We need a bar that presses two glass syringe barrels down into their grooves on a pump. Take the vertical M6 stud through its middle as datum, with heights from the deck.

The barrels lie 20 mm to either side of the stud, 6 to 18 mm thick, with their tops between 31.2 and 45.7 mm. Bought rubber bumpers touch them: 12 mm across, 4 mm high, with a 6 mm stem and a 7.5 mm snap head, 3 mm high, that grips a 3 mm web. A knob with a 15 mm foot pushes down from above with up to 330 N. A spring, 8 mm outside, lifts from below round the stud.

A 4 x 30 mm dowel, fixed in the bar, slides in the block below to stop rotation; it stands 6 mm along the barrels, toward the pump's pusher, and 7.5 mm across, toward the pump's front, from the stud. The bar drops into a notch 21 mm wide with its floor at 30.5 mm. Ethanol wiping is routine. Yearly quantity: 1,000.

As a beam the bar carries 165 N on each pad, 20 mm from the stud: 3,300 N mm. The bar is 20 mm wide and 6.5 mm thick. Counting only the 4.5 mm above the spring's cup, less the 6.2 mm stud hole, the section is 47 mm³ and the stress 71 MPa, about a quarter of what 6061-T6 aluminium stands. It is milled and powder-coated, with the dowel's seat and the stud hole plugged: 0.06 to 0.1 mm of powder on each wall would spoil the press fit and close the 6.2 mm hole to 6.0 to 6.1 mm, too tight to slide on the stud. The 20 mm width also fits the notch.

Each bumper needs a 3 mm web, so 9.5 mm wells sink 3.5 mm into the top and hide the snap heads. The stems pass through 6 mm holes.

Under the middle, a boss 15 mm across and 2.5 mm high makes room for a spring cup 8.5 mm wide and 4.5 mm deep. It meets the notch's floor with the pads at 29 mm, low enough to squeeze a 6 mm barrel.

The dowel presses into a blind 3.98 mm seat, 4.5 mm deep, so the top stays closed there. The bar is 63.5 mm long, with corners rounded to 4 mm for the hand.

CAD program (build123d, mm):

```python
"""Clamp bar. z runs up the stud's axis from 0 on the bar's top face, not from the deck; x runs along the barrels toward the pusher, y toward the pump's front."""

from math import radians, tan
from build123d import *

VEE_Y = 20
BAR_L = 63.5
BAR_W = 20
BAR_T = 6.5
BAR_R = 4
BOSS_D, BOSS_H, STUD_CLEAR = 15, 2.5, 6.2
PIN = (6, 7.5)
PIN_D = 4
PIN_IN = 4.5
PIN_SEAT = 3.98
PAD_STEM = 6
PAD_WELL_D = 9.5
PAD_WELL = 3.5
SEAT_D = 8.5
BAR_CUP = 4.5
DOWN = (Align.CENTER, Align.CENTER, Align.MAX)


def both(*ys):
    return [side * y for y in ys for side in (-1, 1)]


def rounded(*corners):
    """A polygon of (x, y) or (x, y, radius) corners."""
    with BuildSketch() as shape:
        Polygon(*[c[:2] for c in corners], align=None)
        for c in corners:
            if len(c) == 3:
                fillet(shape.vertices().sort_by_distance((*c[:2], 0))[0], c[2])
    face = shape.face()
    return face if face.normal_at().Z > 0 else -face


def turned(*profile):
    """A solid of revolution about z, from (radius, z) corners."""
    with BuildPart() as body:
        with BuildSketch(Plane.XZ):
            add(rounded(*profile))
        revolve(axis=Axis.Z)
    return body.part


def bored(at, along, d, depth, point=False):
    """The room of a hole, flat or with a 118 degree drill point."""
    return Plane(at, z_dir=along) * turned((0, 0), (d / 2, 0), (d / 2, depth), (0, depth + point * d / 2 / tan(radians(59))))


def bar_outline():
    with BuildSketch() as outline:
        RectangleRounded(BAR_W, BAR_L, BAR_R)
    return outline.sketch


with BuildPart() as bar:
    extrude(bar_outline(), amount=-BAR_T)
    with Locations((0, 0, -BAR_T)):
        Cylinder(BOSS_D / 2, BOSS_H, align=DOWN)
    with Locations([(0, y) for y in both(VEE_Y)]):
        CounterBoreHole(PAD_STEM / 2, PAD_WELL_D / 2, PAD_WELL)
    with Locations(Location((0, 0, -BAR_T - BOSS_H), (180, 0, 0))):
        CounterBoreHole(STUD_CLEAR / 2, SEAT_D / 2, BAR_CUP)
    add([bored((*PIN, -BAR_T), (0, 0, 1), PIN_SEAT, PIN_IN), bored((*PIN, -BAR_T), (0, 0, 1), PIN_D - 0.2, PIN_IN + 0.5)], mode=Mode.SUBTRACT)

result = bar.part
```
